On each flank of the robot are two emergency stop buttons, one near each end. Their fixing must not depend on the plastic skin, which comes off for service. Design the carrier: 100 a year, and one part should do for all four places.

Datum is the button's axis, with x toward the nearer end of the robot and z up. The button is a 22 mm type to IEC 60947-5, held by a nut from behind. The skin has a window 76 long and 66 high round it, its inner face 16 mm outside a steel corner frame. That frame is 4 mm thick and covers only x above 25 and z above 3, and is flat from x 34; it has M5 threads at x 47 and 69, both at z 16. The skin turns inward from z 49 upward.

Expect a blow of 300 N on the button. Nothing but the carrier should show in the window, and it should mark the button as an emergency stop.

The frame's flat begins 34 mm from the button, so the carrier is a cantilever, and stiffness decides its thickness. A 300 N blow at 34 mm gives 10.2 N m where the plate leaves the frame. Even if only the 35 mm of height that the frame backs carry it, that is 70 MPa in S235 at 5 mm thickness, and the plate hardly gives under the hand.

It is laser-cut, 122 x 76, from x -43 to 79. That laps the skin's window by at least 5 mm on every side and takes in both screws, and the top edge at 38 stays below the skin's turn. The button's hole is 22.3. Powder coat in yellow gives the background that an emergency stop calls for.

Toward the other end of the robot the frame lies on the opposite hand. The plate has no bends or countersinks, so it is simply turned over. Two M5 button-head screws hold it.

The model, in CadQuery:

```python
"""Stop plate. Carries a side stop button on the corner frame, behind the skin's window.

Drawn lying flat: y here is the brief's z, and the thickness runs along z, half to each side of 0."""

import cadquery as cq

CLEAR = {3: 3.4, 4: 4.5, 5: 5.5, 6: 6.6, 8: 9, 10: 11, 12: 13.5, 16: 17.5}  # ISO 273, medium
PILOT = 0.3  # play of a spigot in a cut hole


def grid(us, vs):
    return [(u, v) for u in us for v in vs]


STOP_D = 22
STOP_PLATE, STOP_PLATE_T, STOP_HOLES = (-43, 79, 38), 5, grid((47, 69), (16,))  # from the button: back, ahead, half height

back, ahead, half_height = STOP_PLATE

plate = (
    cq.Workplane("XY")
    .center((back + ahead) / 2, 0)
    .box(ahead - back, 2 * half_height, STOP_PLATE_T)
    .edges("|Z")
    .fillet(6)
    .faces(">Z")
    .workplane(origin=(0, 0, 0))
    .hole(STOP_D + PILOT)
    .faces(">Z")
    .workplane(origin=(0, 0, 0))
    .pushPoints(STOP_HOLES)
    .hole(CLEAR[5])
)

result = plate
```
